The box at the back of a mower holds batteries, controls and a fuel tank, and needs a lid; 300 a year. Datum: the bulkhead's rear face at ground level, on the middle line.

The lid rests on two side walls whose outer faces are 636 mm apart. Their edges start 611 mm up at the bulkhead, fall 8 degrees, then follow a 123 mm radius centred 43 back and 481 up, to end upright at 166 back and 458 up.

Three torque hinges of 2 N m each sit at the middle and 220 to either side. Each has two M4 screws, 28 apart and 20 back, and the pin is 7 ahead and 618 up. A stop button for a 22.3 mm hole goes 51 back and 77 left. The 60 mm fuel cap is 78 back and 196 right, and must be reached with the lid shut. A partition 82 to 84 right, whose 6 mm wide seal presses on the lid, keeps the tank's bay apart from the batteries and controls; that bay drains through its floor. One M5 thumb screw holds the lid at 470 up. It stands in rain, and people lean on it.

One bend covers top and back: a 2 mm S235 sheet, laser-cut flat and rolled to a 123 mm inside radius, so that it lies on the walls' edges all the way. It is 636 mm wide, flush with their outer faces, and about 260 mm long in the flat. The curve stiffens it against a leaning hand.

It weighs about 2.4 kg, with its centre of mass some 130 mm from the hinge pin. That is at most about 3 N m against the hinges' 6 N m, so the lid stays where it is let go.

The filler opening runs from 90 to 275 mm right and from 44 to 120 mm back, partly round the curve. Its corners have a 12 mm radius. It leaves 76 mm to the left of the cap and 49 to the right, but only 4 ahead and 12 behind, so the cap is turned by the bar on its top, not by its rim. The opening starts 4 mm to the right of the partition's seal, so rain that falls through it stays in the tank's bay and drains. Paint keeps the steel from rusting.

Six 5.4 mm holes take clinch nuts for the hinge screws, because 2 mm is too thin to tap. A 6.5 mm hole gives the thumb screw some play. Outline and opening are broken 0.3 mm for hands.

The model, in CadQuery:

```python
"""Rear cover. x points to the rear, y to the right and z up from the ground; the bulkhead's rear face is at x = 368."""

import math
import cadquery as cq


def sin(degrees):
    return math.sin(math.radians(degrees))


def cos(degrees):
    return math.cos(math.radians(degrees))


def tan(degrees):
    return math.tan(math.radians(degrees))


def polar(centre, radius, degrees):
    return centre[0] + radius * cos(degrees), centre[1] + radius * sin(degrees)


def tangent_angle(a, b):
    """The outward normal of the line that runs anticlockwise from circle a to circle b, each (x, y, radius)."""
    dx, dy = b[0] - a[0], b[1] - a[1]
    return math.degrees(math.atan2(dy, dx) - math.acos((a[2] - b[2]) / math.hypot(dx, dy))) % 360


CLEAR = {3: 3.4, 4: 4.5, 5: 5.5, 6: 6.6, 8: 9, 10: 11, 12: 13, 20: 20.5}
CLINCH = {4: (5.4, 7.9, 2), 5: (6.4, 8.7, 2), 6: (8.7, 11, 4)}  # shank, body, height
EDGE_BREAK = 0.3  # brushed onto the cut edges of the long sheets that a hand meets
SIDE_Y, SIDE_T, SKIN_T = 315, 3, 2
OUT_Y = SIDE_Y + SIDE_T
PEAK, TAIL = (49, 656, 0), (411, 481, 123)
REAR_NORMAL = tangent_angle(TAIL, PEAK)
REAR_SLOPE = 90 - REAR_NORMAL
TAIL_X = TAIL[0] + TAIL[2]
TAIL_LOW = 458
BULKHEAD_X = 366
BOX_X = BULKHEAD_X + SKIN_T
HINGE_Y = (-220, 0, 220)
HINGE_SCREWS = 28
HINGE_SCREW_X = 388
STOP_X, STOP_Y, STOP_HOLE = 419, -77, 22.3  # IEC 60947-5-1
FILLER_X, FILLER_Y, FILLER_TURN = 412, (90, 275), 39
THUMB_Z = 470


def cut_edge(edge):
    """Whether an edge is on the sheet's outline or windows, on either face. Round holes stay square, for clinched parts and bolts."""
    centre = edge.Center()
    turn = math.degrees(math.atan2(centre.z - TAIL[1], centre.x - TAIL[0]))
    bend_line = edge.geomType() == "LINE" and min(abs(turn), abs(turn - REAR_NORMAL)) < 0.01
    across = abs(edge.Length() - SKIN_T) < 0.01
    return not (edge.IsClosed() or across or bend_line)


def top_z(x):
    """The height of the side plates' straight top edges, behind the peak."""
    return PEAK[1] - (x - PEAK[0]) * tan(REAR_SLOPE)


def on_top(x, y=0, up=0):
    """A workplane on those edges, with z square to them."""
    plane = cq.Plane(
        origin=(x, y, top_z(x)),
        xDir=(cos(REAR_SLOPE), 0, -sin(REAR_SLOPE)),
        normal=(sin(REAR_SLOPE), 0, cos(REAR_SLOPE)),
    )
    return cq.Workplane(plane).workplane(offset=up)


HINGE_HOLES = [y + u for y in HINGE_Y for u in (-HINGE_SCREWS / 2, HINGE_SCREWS / 2)]

# the bent sheet
front = (BOX_X, top_z(BOX_X))
inside, outside = TAIL[2], TAIL[2] + SKIN_T
cover = (
    cq.Workplane("XZ", origin=(0, OUT_Y, 0))
    .moveTo(*front)
    .lineTo(*polar(TAIL, inside, REAR_NORMAL))
    .threePointArc(polar(TAIL, inside, REAR_NORMAL / 2), (TAIL_X, TAIL[1]))
    .lineTo(TAIL_X, TAIL_LOW)
    .lineTo(TAIL_X + SKIN_T, TAIL_LOW)
    .lineTo(TAIL_X + SKIN_T, TAIL[1])
    .threePointArc(polar(TAIL, outside, REAR_NORMAL / 2), polar(TAIL, outside, REAR_NORMAL))
    .lineTo(*polar(front, SKIN_T, REAR_NORMAL))
    .close()
    .extrude(2 * OUT_Y)
)

# over the fuel cap, cut square to the sheet
start = (FILLER_X, top_z(FILLER_X))
opening = (
    cq.Workplane("XZ", origin=(0, FILLER_Y[0], 0))
    .polyline([
        polar(start, -10, REAR_NORMAL),
        polar(start, 10, REAR_NORMAL),
        polar(TAIL, TAIL[2] + 20, 90 - FILLER_TURN),
        polar(TAIL, TAIL[2] - 20, 90 - FILLER_TURN),
    ])
    .close()
    .extrude(FILLER_Y[0] - FILLER_Y[1])
    .edges()
    .filter(lambda e: e.Length() < 45)
    .fillet(12)
)

stop_hole = on_top(STOP_X, STOP_Y, -2 * SKIN_T).circle(STOP_HOLE / 2).extrude(4 * SKIN_T)
cover_nuts = (
    on_top(HINGE_SCREW_X, up=-2 * SKIN_T)
    .pushPoints([(0, y) for y in HINGE_HOLES])
    .circle(CLINCH[4][0] / 2)
    .extrude(4 * SKIN_T)
)
thumb_hole = cq.Workplane("YZ", origin=(TAIL_X - 1, 0, THUMB_Z)).circle((CLEAR[5] + 1) / 2).extrude(6)

cover = cover.cut(opening).cut(stop_hole).cut(cover_nuts).cut(thumb_hole)
cover = cover.edges().filter(cut_edge).chamfer(EDGE_BREAK)

result = cover
```
